An inspection camera hangs from a bar that sticks out sideways from a block on two posts. This note is about the bar. Measured outward from the posts' centreline, the block reaches from -24 to +24 and has a 36 mm bore, in which two M8 set screws hold the bar. The camera's head plate, 15 mm thick, sits with its back at 132. It has two countersunk holes for M6 x 30 screws, 9 mm above and below the bar's axis.

The head weighs about 2 kg, centred 50 mm beyond the back of its plate. It must not sag or turn, since the pictures guide a robot. Fitters want to slide the camera up to 50 mm further out and still have the whole block gripping. The bar is in plain sight. We build sixty a year.

Bright C45 bar comes round and straight, so its outside needs only facing, chamfering and plating. It is 35.95 mm across, to slide in the 36 mm bore.

Stiffness is ample. With the camera moved right out, 20 N act 208 mm from the block, and 20 x 208³ / (3 x 210,000 x 82,000) gives less than 0.004 mm.

The length is 212 mm, from the head plate back to 80 mm behind the posts. That leaves 56 mm beyond the block, so the camera can move out 50 mm and the block still grips over its full width.

The head end has two M6 threads 18 mm apart, one above the other. A single central screw would let the head turn. They are 17 mm deep and take the 15 mm of screw that comes through the plate. A jig sets them. The rear end has a 1 mm chamfer and no holes.

The part in CadQuery (millimetres):

```python
"""Camera arm. Along z, its head end on z = 0."""

import cadquery as cq

PITCH = {3: 0.5, 4: 0.7, 5: 0.8, 6: 1, 8: 1.25, 16: 2}
TAP_DRILL = {3: 2.5, 4: 3.3, 5: 4.2, 6: 5, 8: 6.8, 16: 14}
LEAD_IN = 0.5
CAMERA_ARM_D = 36
CAMERA_ARM_X = (-80, 132)


def tapped(work, points, m, depth):
    work = work.pushPoints(points).hole(m, depth)
    return work.pushPoints(points).hole(TAP_DRILL[m], depth + 3 * PITCH[m])


CAMERA_ARM_SCREWS = [(0, -9), (0, 9)]

length = CAMERA_ARM_X[1] - CAMERA_ARM_X[0]
arm = (
    cq.Workplane("XY")
    .circle((CAMERA_ARM_D - 0.05) / 2)
    .extrude(-length)
    .faces("<Z").edges().chamfer(1)
    .faces(">Z").edges().chamfer(LEAD_IN)
)
arm = tapped(
    arm.faces(">Z").workplane(origin=(0, 0, 0)),
    [(z, y) for y, z in CAMERA_ARM_SCREWS],
    6,
    17,
)

result = arm
```
